Skin of a controller's front panel (210 x 130 mm, centre at z 67), pressed by fingers and wiped with alcohol. x from centre as the operator sees it, z from the bench; mm.

- Nine push switches: x -52.7, -28.9, -5.1, 18.7 at z 62.5 and 44; one at (18.7, 25.5). Stems stand 0.5 above the panel, in 11 mm holes, and travel 0.25. At most 6 N.
- Flush display pane, 85 x 22, at (-11, 91), held by this part; show at least 75 x 15.
- Lamp rims, 5.3 across: x 42.7 at z 98, 66, 58, 50, 42; and (7, 25.5).
- Screws with 9 mm washers bear on the panel at (±84, 105).
- Rack screws with 9 mm washers: x ±98.5, z 5.75 and 128.25.
- Cable plug, 31 x 13, at (61.8, 26).
- 2,000 a year.

One film over the whole front leaves no gaps round the keys to collect dirt. It is polycarbonate, 0.254 mm thick: it bends under a finger, takes an embossed shape, and carries a hard coat against wiping.

Each key is a 14 mm plateau raised 0.7 mm, so its underside rests 0.2 mm above the stem. With the switch's travel it sinks 0.45 mm and never reaches the panel. The rim slopes over 0.9 mm, so that embossing does not cut the film. The adhesive on the film's back leaves a circle of 17 mm free at each key, so that the film can bend and does not stick to the stem. Beside the lamp at (7, 25.5) that would leave a strip of only 0.3 mm, so there the adhesive runs up to the key's rim, 1.8 mm wide. I expect 3.8 to 4.8 N, and more at the key beside this lamp, where the film is held at the rim on one side; to be tested, that key first.

After embossing, a router cuts the outline and openings. The film is 207 x 127 mm, 1.5 mm inside the panel's edge, where it would otherwise be caught and peel. Square notches of 12 mm at the corners clear the rack screws, and 11 mm holes clear the washers. The display opening of 79 x 16 mm leaves a 3 mm border to hold the pane.

The part in FreeCAD (millimetres):

```python
"""Overlay, laid flat: x is as the operator sees it, y is the height above the bench, and z = 0 is the panel's face."""

import FreeCAD as App
import Part
from FreeCAD import Vector

HEIGHT = 110
FOOT_H = 12
BOTTOM = FOOT_H
FRONT_AT = (0, BOTTOM + HEIGHT / 2)
FRONT_SCREWS = [(-84, 105), (84, 105)]
WINDOW_AT = (-11, 91)
WINDOW = (79, 16)
KEY_D = 14
KEY_RISE = 0.7
KEY_RAMP = 0.9
KEYS = [(-52.7 + 23.8 * i, 62.5 - 18.5 * j) for j in range(3) for i in range(4) if j < 2 or i == 3]
LAMPS = [*[(42.7, z) for z in (98, 66, 58, 50, 42)], (7, 25.5)]
LAMP_D = 5.8
RS232_AT, RS232_OPENING = (61.8, 26), (35, 15)


def shifted(points, *origins):
    return [(x + at[0], y + at[1]) for at in origins for x, y in points]


def rounded(points, radius):
    """Face of a right-angled polygon with all its corners rounded."""
    corners = [Vector(x, y, 0) for x, y in points]
    arcs = []
    for i, corner in enumerate(corners):
        start = corner + (corners[i - 1] - corner).normalize() * radius
        end = corner + (corners[(i + 1) % len(corners)] - corner).normalize() * radius
        centre = start + end - corner
        middle = centre + (corner - centre).normalize() * radius
        arcs.append((start, middle, end))
    edges = []
    for i, (start, middle, end) in enumerate(arcs):
        edges.append(Part.Arc(start, middle, end).toShape())
        edges.append(Part.LineSegment(end, arcs[(i + 1) % len(arcs)][0]).toShape())
    return Part.Face(Part.Wire(edges))


OVERLAY, OVERLAY_T, OVERLAY_NOTCH, OVERLAY_R, OVERLAY_HOLE = (207, 127), 0.254, 12, 2.5, 11  # 10 mil film
OVERLAY_OUTLINE = shifted([(i * (OVERLAY[0] / 2 - a), j * (OVERLAY[1] / 2 - b)) for i, j in ((1, 1), (-1, 1), (-1, -1), (1, -1))
                           for a, b in ((0, OVERLAY_NOTCH), (OVERLAY_NOTCH, OVERLAY_NOTCH), (OVERLAY_NOTCH, 0))[::i * j]], FRONT_AT)

part = rounded(OVERLAY_OUTLINE, OVERLAY_R).extrude(Vector(0, 0, OVERLAY_T))

openings = []
for at, (w, h) in ((WINDOW_AT, WINDOW), (RS232_AT, RS232_OPENING)):
    corners = shifted([(w / 2, h / 2), (-w / 2, h / 2), (-w / 2, -h / 2), (w / 2, -h / 2)], at)
    openings.append(rounded(corners, 1).extrude(Vector(0, 0, OVERLAY_T)))
for d, places in ((OVERLAY_HOLE, FRONT_SCREWS), (LAMP_D, LAMPS)):
    for x, y in places:
        openings.append(Part.makeCylinder(d / 2, OVERLAY_T, Vector(x, y, 0)))
part = part.cut(openings)

# embossed keys
raised, hollows = [[Part.makeCone(KEY_D / 2, KEY_D / 2 - KEY_RAMP, KEY_RISE, Vector(x, y, z)) for x, y in KEYS]
                   for z in (OVERLAY_T, 0)]
part = part.fuse(raised).removeSplitter().cut(hollows)

result = part
Part.show(result)
```
